A visible nut holds down the footswitch of a guitar pedal and takes the player's stamp, 400 N. Datum: the faceplate's surface on the switch's axis.

The switch's bushing, M12 x 0.75, stands 5 mm above the faceplate, with a 0.4 mm chamfer at its end. A 10 mm button comes down onto that end and must not touch the nut. The faceplate is 2 mm green acrylic with a 12.5 mm hole; keep the pressure on it well below 10 MPa.

It is tightened by hand with an ordinary spanner, gets scraped by shoes, and should look as if it belongs to the green face. Dry indoor use. Quantity: 3,000 a year.

The acrylic decides the width. At 19 mm across flats the nut bears on about 180 mm², so 400 N gives 2.2 MPa. The spanner adds to that: 1 N m clamps with about 1 / (0.2 x 0.012) = 420 N, so with the stamp the acrylic carries at most 820 N, or 4.6 MPa. Tighten the nut to 1 N m and no more: 5 N m, easily reached by hand with a 19 mm spanner, would clamp with about 2,100 N, or 12 MPa, before anyone stamps. An ordinary spanner gives 1 N m when it is gripped close to its head, 50 mm from the nut's axis, and pulled with 20 N, the weight of 2 kg.

I make it from 6061 aluminium, which can be anodised green. A slug is sawn from round bar, the hexagon is milled, then it is turned and tapped right through. Both ends of the thread have a 0.5 mm chamfer for a clean start.

It is 5.5 mm tall, just enough to hide the bushing's end. About 4 mm of thread engages; with half of that cylinder as metal, the shear from clamp and stamp is 820 / (π x 12 x 4 / 2), about 11 MPa. The mouth is 13 mm wide at the top, so the 10 mm button enters with 1.5 mm all round.

The top is domed, so a shoe slides over it. The dome stops about 1 mm above the base at the corners, and the flats below it stay tall enough for a spanner.

The part in FreeCAD (millimetres):

```python
"""Dress nut."""

import math

import FreeCAD as App
import Part
from FreeCAD import Vector

DRESS_AF, DRESS_H, DRESS_MOUTH = 19, 5.5, 0.5
DOME = [(7.2, DRESS_H), (DRESS_AF / 2, 3.6), (11, 1)]  # radius, height
STOMP_THREAD = (12, 0.75, 12)

corner = DRESS_AF / 2 / math.cos(math.radians(30))
points = [
    Vector(
        corner * math.cos(math.radians(60 * i)),
        corner * math.sin(math.radians(60 * i)),
        0,
    )
    for i in range(6)
]
hexagon = Part.Face(Part.makePolygon(points + points[:1])).extrude(
    Vector(0, 0, DRESS_H)
)

top, middle, bottom = [Vector(r, 0, z) for r, z in DOME]
profile = Part.Wire(
    [
        Part.makeLine(Vector(0, 0, 0), Vector(bottom.x, 0, 0)),
        Part.makeLine(Vector(bottom.x, 0, 0), bottom),
        Part.Arc(bottom, middle, top).toShape(),
        Part.makeLine(top, Vector(0, 0, DRESS_H)),
        Part.makeLine(Vector(0, 0, DRESS_H), Vector(0, 0, 0)),
    ]
)
dress = (
    Part.Face(profile)
    .revolve(Vector(0, 0, 0), Vector(0, 0, 1), 360)
    .common(hexagon)
)

# M12 x 0.75
dress = dress.cut(
    Part.makeCylinder(STOMP_THREAD[0] / 2, DRESS_H + 2, Vector(0, 0, -1))
)
mouth = STOMP_THREAD[0] / 2 + DRESS_MOUTH
for z, direction in ((DRESS_H, -1), (0, 1)):
    dress = dress.cut(
        Part.makeCone(mouth, 0, mouth, Vector(0, 0, z), Vector(0, 0, direction))
    )

result = dress
Part.show(result)
```
